Inside an ROV's clear dome, a small camera tilts 45° up and down. Your part holds its servo and pivot on the end of the electronics tray. It's dry in there.

Origin is the dome's centre; x to port, y aft, z up, mm. The tilt axis is x. The cradle is 34 wide and sweeps a radius of 18.4. To port it sits on the servo's spline. The servo's case is 21 x 23 x 12, runs outward from x = 19 and from y = −6 to 17, and its ears rest on a face at x = 23 with screws at y = −8.5 and 19.5. To starboard there's a 3 mm pin. Peak torque is 0.25 N·m.

The tray is 3 mm thick, centred on z = 0, 46 wide, with its front edge at y = 24 and M3 threads at (±16, 33). An inertial sensor, 22 square, needs a seat on top. The dome's inside radius is 46. One per vehicle, 20 yearly.

The shape is a fork with a tongue behind it. Windows and steps face several ways, so at twenty a year I print it in PA12 powder, with no supports and no tooling.

The arms stand 36 mm apart, which leaves the cradle 1 mm on each side. Each arm is 5 mm thick and 18 high. The port one has a window of 23.5 × 12.5 mm for the servo's case, with 2.75 mm of nylon above and below, and its outer face is the seat for the servo's ears. The screws there are 28 mm apart, so the peak torque loads each with only 0.25 / 0.028 = 9 N. The starboard arm has a 3.2 mm hole for the pin.

A web joins the arms from y = 20, behind the cradle's sweep. From it the tongue, 7.5 mm thick, runs back over the tray and takes the two M3 screws. Its flat top carries the inertial sensor, but is only 19 mm from front to back, so 3 mm of the sensor overhangs behind. It weighs 8 g and is glued down, so that does no harm. The fork's front corners lie 27 mm from the origin, well inside the dome.

The part in build123d (millimetres):

```python
"""Camera mount."""

from typing import NamedTuple
from build123d import *

SHEET_T = 3
HULL_FRONT = -211
DOME_FLANGE_T = 5
DOME_Y = HULL_FRONT - DOME_FLANGE_T
TRAY_NOSE_Y = -192
FORK_IN, FORK_H = 18, 18
FORK_T = 5  # each arm of the camera's fork
FORK_OUT = FORK_IN + FORK_T
SERVO = (21, 23, 12)
SERVO_AHEAD = 6
SERVO_SCREW_YS = (-8.5, 19.5)
MOUNT_SCREW_X = 16
MOUNT_SCREW_Y = 33
PIVOT_D = 3
PITCH = {2: 0.4, 2.5: 0.45, 3: 0.5, 4: 0.7, 5: 0.8, 10: 1.5}
SIDES = (1, -1)
UP = (0, 0, 1)
UNDER = (Align.CENTER, Align.CENTER, Align.MAX)


def spot(x, y, z, out=UP):
    """The mouth of a hole, or the seat of a screw's head; its z points out of the work."""
    return Plane((x, y, z), z_dir=out).location


def both(points):
    """Points of the port side, then their twins to starboard."""
    return [(s * x, y) for s in SIDES for x, y in points]


class Holes(NamedTuple):
    """Like holes: d is the thread's size where they are tapped, depth is drilled, thread is tapped, sink is the countersink across."""
    spots: list
    d: float
    depth: float
    thread: float = 0
    sink: float = 0


def bore(*groups):
    for h in groups:
        with Locations(*h.spots):
            Cylinder(h.d / 2, h.thread or h.depth, align=UNDER, mode=Mode.SUBTRACT)
            if 0 < h.thread < h.depth:
                Cylinder((h.d - PITCH[h.d]) / 2, h.depth, align=UNDER, mode=Mode.SUBTRACT)
            if h.sink:
                Cone(h.d / 2, h.sink / 2, (h.sink - h.d) / 2, align=UNDER, mode=Mode.SUBTRACT)


def through(points, t, d, tapped=False, sink=0, top=None):
    return Holes([spot(x, y, t if top is None else top) for x, y in points], d, t, t * tapped, sink)


MOUNT_BACK = TRAY_NOSE_Y - DOME_Y
SERVO_SPOTS = [spot(FORK_OUT, y, 0, (1, 0, 0)) for y in SERVO_SCREW_YS]
PIVOT_HOLE = Holes([spot(-FORK_OUT, 0, 0, (-1, 0, 0))], PIVOT_D + 0.2, FORK_T)

with BuildPart() as mount:
    with BuildSketch(Plane.YZ):
        with Locations((-13, 0)):
            RectangleRounded(13 + MOUNT_BACK - 0.5, FORK_H, 3, align=(Align.MIN, Align.CENTER))
    extrude(amount=FORK_OUT, both=True)
    Box(2 * FORK_IN, 2 * (MOUNT_BACK - 4), FORK_H, mode=Mode.SUBTRACT)
    with Locations((0, MOUNT_BACK - 4, SHEET_T / 2)):
        Box(2 * FORK_OUT, 19, (FORK_H - SHEET_T) / 2, align=(Align.CENTER, Align.MIN, Align.MIN))
    with Locations((FORK_IN, SERVO[1] / 2 - SERVO_AHEAD, 0)):
        Box(10, SERVO[1] + 0.5, SERVO[2] + 0.5, align=(Align.MIN, Align.CENTER, Align.CENTER), mode=Mode.SUBTRACT)
    bore(Holes(SERVO_SPOTS, 1.7, FORK_T), PIVOT_HOLE, through(both([(MOUNT_SCREW_X, MOUNT_SCREW_Y)]), FORK_H / 2, 3.4))

result = mount.part
```
